Seal the round cover on the side of a robot's wrist. Grease fills the space behind the cover, and die spray hits it from outside.

The wrist body has a flat machined face, 250 mm across. In its middle stands a reducer flange of 210 mm diameter. The aluminium cover has the same outside diameter and an opening that just fits round that flange. Its rim is 47 mm high, so it hardly bends. Six M6 screws on a 232 mm circle, the first one straight toward the tool, pull it down.

There is no pressure to speak of. Ambient is 0 to 45 °C. The cover comes off for service, and a new seal goes on each time. Build rate is 300 robots a year, plus spares.

A flat gasket needs no groove in either part and is cheap to renew at each service. NBR stands up to mineral grease and to these temperatures.

The ring is 250 mm outside, flush with the cover. Inside it is 212 mm, which leaves 1 mm all round the reducer's flange, so it lies flat and isn't pinched. Six 6.6 mm holes on the 232 mm circle let the screws locate it. Between each hole and the edges, 6.7 mm of rubber remains on the grease side and 5.7 mm on the outside.

It is 1 mm thick. Squeezed by about a fifth, it gives 0.2 mm to take up the unevenness of two machined faces. The screws stand 116 mm apart, which this gasket accepts only because the cover's rim is so stiff.

The ring is cut from sheet and needs no further work.

The model, in CadQuery:

```python
"""Disc gasket."""

import cadquery as cq

DISC_D = 250
GASKET_T = 1
M6_CLEAR = 6.6  # ISO 273 medium
WRIST_FLANGE = 210

result = (
    cq.Workplane("XY")
    .circle(DISC_D / 2)
    .circle(WRIST_FLANGE / 2 + 1)
    .polarArray((DISC_D - 18) / 2, 0, 360, 6)
    .circle(M6_CLEAR / 2)
    .extrude(GASKET_T)
)
```
